Four buffers carry the motor and rotor of a bench centrifuge, about 0.16 kg together, and keep their shaking from the case.

- The motor hangs on a 1.2 mm steel plate with 12.4 mm holes, each open to the edge by a 10.5 mm slot. The buffer must go in sideways and stay.
- A fixed 6 mm post passes through each hole. An 18 mm washer closes its lower end, 7.2 mm below the plate's middle; the case's ceiling is 3.3 mm above that middle.
- Running speed is about 5,000 rpm. Sideways resonance should lie below 2,500 rpm.
- Travel must end softly after about 1 mm up, down and sideways.
- Pulling the rotor off or pushing it on puts up to 25 N on the set of four.
- Dry, 4 to 45 °C.
- 120,000 a year.

Low stiffness in a small space calls for soft natural rubber, here about 40 Shore A, pressed so that the undercuts strip from the mould.

A 12.4 mm neck snaps through the plate's slot, between a 15 mm rim above and a 17 mm skirt below. The spring itself is a thin cup inside the skirt, with a 0.8 mm wall. Its floor grips the post, 0.4 mm tight, and stands on the washer.

I estimate 1.3 N/mm across for each. Four under 0.16 kg give √(5,200/0.16)/2π = 29 Hz, or 1,700 rpm; this is to be tested.

The thick parts are the stops. The rim meets the ceiling and the skirt meets the washer after 1 mm. The neck's 8.4 mm bore meets the post after about 1.1 mm. The 25 N of a rotor change thus ends on solid rubber and does not overstretch the cup.

The part in CadQuery (millimetres):

```python
"""Buffer. A thin cup of 40 Shore A, 2.2 N/mm along and 1.3 across.
After 1 mm its thick skirt lands on the washer, its top on the case's ceiling, or its neck on the post."""

import cadquery as cq

SHEET = 1.2
BUFFER_D = 15
BUFFER_NECK = 12.4
BUFFER_BORE = 8.4
POST_D = 6
BUFFER_CUP = (9.6, 11.2)
BUFFER_SKIRT = (13.4, 17)
BUFFER_TOP, BUFFER_FOOT, BUFFER_FLOOR, BUFFER_TRAVEL = 2.3, -7.2, -5.3, 1  # from the middle of the sheet

grip, bore, neck, rim, lip, under, root = POST_D / 2 - 0.2, BUFFER_BORE / 2, BUFFER_NECK / 2, BUFFER_D / 2, SHEET / 2, BUFFER_FOOT + BUFFER_TRAVEL, -2.2
cup_in, cup, skirt_in, skirt = (d / 2 for d in (*BUFFER_CUP, *BUFFER_SKIRT))

result = (
    cq.Workplane("XZ")
    .moveTo(grip, BUFFER_FOOT)
    .lineTo(grip + 1, BUFFER_FOOT)
    .lineTo(grip + 1, under)
    .lineTo(cup - 0.6, under)
    .tangentArcPoint((0.6, 0.6))
    .lineTo(cup, root)
    .lineTo(skirt_in, root)
    .lineTo(skirt_in + 0.2, under)
    .lineTo(skirt, under)
    .lineTo(skirt, -lip)
    .lineTo(neck, -lip)
    .lineTo(neck, lip)
    .lineTo(rim, lip)
    .lineTo(rim, BUFFER_TOP - 0.6)
    .tangentArcPoint((-0.6, 0.6))
    .lineTo(bore, BUFFER_TOP)
    .lineTo(bore, root + 1)
    .lineTo(cup_in, root)
    .lineTo(cup_in, BUFFER_FLOOR + 0.3)
    .tangentArcPoint((-0.3, -0.3))
    .lineTo(grip, BUFFER_FLOOR)
    .close()
    .revolve(360, (0, 0, 0), (0, 1, 0))
)
```
